Turned a quarter turn behind the trunking's rail, this leg pulls a plug-in tap-off box home; if it is already shut when the box is offered up, it must keep the live jaws out of the trunking. It sits on the last 22 mm of an 11.1 mm shaft, starting at a bush face 10.7 mm behind the box's back wall; the rail's edge passes 12.7 mm from the shaft's axis (13.7 mm at the lower clamp), and the rail is 16 mm wide and 3 mm thick, its front 12 mm from the wall before the gasket is squeezed and 8 mm after. The jaws reach 31 mm past the rail's front when home and begin 450 mm from the hook about which the box swings, with the clamps at 535 mm; allow 12 N·m on the shaft, indoors, and 4,000 legs a year.

One flat vane does both jobs, so I laser-cut it from 6.35 mm plate, with a slot that forks over the shaft for welding.

The front edge draws the box in. It slopes by 4.5 mm toward the tip, which covers 4 mm of gasket and 0.3 mm of pinch on the rail. The tip reaches 27.5 mm from the axis and stops at least 1.2 mm short of the rail's inner edge.

The back edge keeps the box off. At 40 mm deep it stands 50.7 mm behind the wall and lands on the rail 42.7 mm early. At the jaws that is 42.7 x 450/535 = 36 mm, more than the 31 they reach.

A short tail gives the fork its second prong. Turned open, the vane is only 3.2 mm to either side of the axis, so it passes the rail freely.

If the tip jams, 436 N x 22 mm over 148 mm³, counting only the 22 mm beside the shaft, gives 65 N/mm², which S355 carries easily. Leg and shaft are zinc plated together.

CAD program (build123d, mm):

```python
"""Clamp leg. A vane forked over the shaft's end. The slope of its front edge draws the box home as it turns behind the rail.

Shut too early, its back edge lands on the rail while the live jaws are still outside the trunking.
The origin is on the shaft's axis at the bush face, 10.7 behind the box's back wall; +Y points away from the box."""

from build123d import *

SHAFT_D = 11.112
BUSH_D = 25.4
LEG_T, LEG_FLAT, LEG_REACH, LEG_DRAW, LEG_DEPTH, LEG_FORK = 6.35, 18, 27.5, 4.5, 40, 22

tail = 1 - BUSH_D / 2
with BuildPart() as p:
    with BuildSketch() as s:
        Polygon((tail, 0), (LEG_FLAT, 0), (LEG_REACH, LEG_DRAW), (LEG_REACH, LEG_DEPTH), (0, LEG_DEPTH), (tail, LEG_FORK + 5), align=None)
        fillet(s.vertices(), 1.5)
        Rectangle(SHAFT_D + 0.1, 2 * LEG_FORK, mode=Mode.SUBTRACT)
    extrude(amount=LEG_T / 2, both=True)

result = p.part
```
